Turned 52 degrees by a handle, this part drives a snap switch and bars the box's cover. The handle's hub is fixed to it by two M5 screws, 21 mm apart, that reach 5.5 mm past the hub; it turns the axle by a 9 mm square. An 8 mm fixed pin at 22 mm radius ends the swing at both ends. An 8 mm moving pin at 36 mm radius swings 74 degrees: the part pushes it past dead centre, after which a spring throws it ahead. Both pins reach 3.1 mm into the part. The overload is 19.8 Nm. The cover carries a 2 mm catch plate whose opening, 9 mm high, is centred 42.5 mm from the axle; it must be barred from 4 degrees after OFF until ON, and free at OFF. Seen from the handle, with the cover to the left, ON is clockwise. Counted anticlockwise from the right at OFF, the fixed pin stands at 90 degrees, the moving pin at -13, the catch at 180 and the M5 screws at 16 and 196, on a line square to two of the axle's flats. In the same view a sprung foot stands 7 to 13 mm above the axle's middle. With the cover open it lies 42 to 47 mm to the left of the axle and must stop the part short of ON; with the cover shut it lies 31 to 36 mm to the left, and the part must swing past it. Needed: 1,000 a year.

All the functions lie in one plane round one axis, so a single flat plate can do them, with angles fixed by the laser and not by assembly.

Two curved slots, 8.2 mm wide, control the motion. The one at 22 mm radius is 52 degrees long, and its ends are the handle's stops: 19.8 / 0.022 = 900 N, or 36 MPa on the 8 x 3.1 mm that the pin fills. The one at 36 mm is 74 - 52 = 22 degrees long, which is just the lead that the spring gives the moving pin. A lobe of 46 mm radius leaves 5.9 mm of metal outside it.

The cover is barred by a curved finger between 39 and 46 mm radius, 7 mm high in the catch's 9. Its tip lies 3 degrees short of the catch's middle at OFF, and it is 54 degrees long, so it still fills the opening at ON. With the cover open, its tip meets the sprung foot after 12 degrees, 40 short of ON. The overload then puts 19.8 / 0.0455 = 435 N on the tip, 15.6 mm to the side of the finger's root, and bends the root's 7 x 6 mm to 435 x 15.6 / 49 = 138 MPa, well under the 355 MPa of S355. With the cover shut, the foot lies between the finger and the disc of 31 mm radius, 0.7 mm clear of both.

S355 at 6 mm gives the M5 screws full thread for their 5.5 mm. The square hole is 9.2 mm.

The part in build123d (millimetres):

```python
"""Driver at OFF. x points away from the cover, z toward the handle."""

from math import cos, radians, sin
from build123d import *

def polar(r, angle):
    return r * cos(radians(angle)), r * sin(radians(angle))


THICK = 6
RUN = 0.2
HANDLE_OFF = 106
HANDLE_SWING = 52
HUB_L = 8
SPIGOT_L = 4.5
HUB_SCREWS = 10.5
AXLE_SQUARE = 9
DOWEL = 8
CAM_OFF = -13
CAM_SWING = 74
CAM_R, STOP_R, DISC_R, LOBE_R, FINGER_R, FINGER_TIP = 36, 22, 31, 46, 39, -177


def holes(plane, d, points, reach=4):
    """Pierces the piece being built, within reach of the plane."""
    with Locations(plane), Locations(*points):
        Cylinder(d / 2, 2 * reach, mode=Mode.SUBTRACT)


def arc_slot(r, start, sweep, play=RUN):
    """Cuts a slot for a dowel in the sketch being built."""
    SlotArc(Edge.make_circle(r, start_angle=start, end_angle=start + sweep), DOWEL + play, mode=Mode.SUBTRACT)


def hub_holes(d, step=90, start=0):
    holes(Plane.XY, d, [polar(HUB_SCREWS, start + a) for a in range(0, 360, step)], HUB_L + SPIGOT_L)


def sector(r, start, end):
    with BuildSketch() as sketch:
        with BuildLine():
            CenterArc((0, 0), r, start, end - start)
            Polyline(polar(r, end), (0, 0), polar(r, start))
        make_face()
    return sketch.sketch


def slotted_disc(swing, lobe_from):
    """One slot gives the moving pin its lead; the ends of the other meet the fixed pin and stop the swing."""
    with BuildSketch() as sketch:
        Circle(DISC_R)
        add(sector(LOBE_R, lobe_from, CAM_OFF + 16))
        arc_slot(CAM_R, CAM_OFF - CAM_SWING + swing, CAM_SWING - swing)
        arc_slot(STOP_R, 90, swing)
    return sketch.sketch


root = FINGER_TIP + HANDLE_SWING + 2
with BuildPart() as part:
    with BuildSketch():
        add(sector(LOBE_R, FINGER_TIP, root))  # the finger that bars the cover
        Circle(FINGER_R, mode=Mode.SUBTRACT)
        add(slotted_disc(HANDLE_SWING, root))
        RectangleRounded(AXLE_SQUARE + RUN, AXLE_SQUARE + RUN, 0.6, rotation=HANDLE_OFF, mode=Mode.SUBTRACT)
    extrude(amount=THICK)
    hub_holes(5, 180, HANDLE_OFF + 90)

result = part.part
```
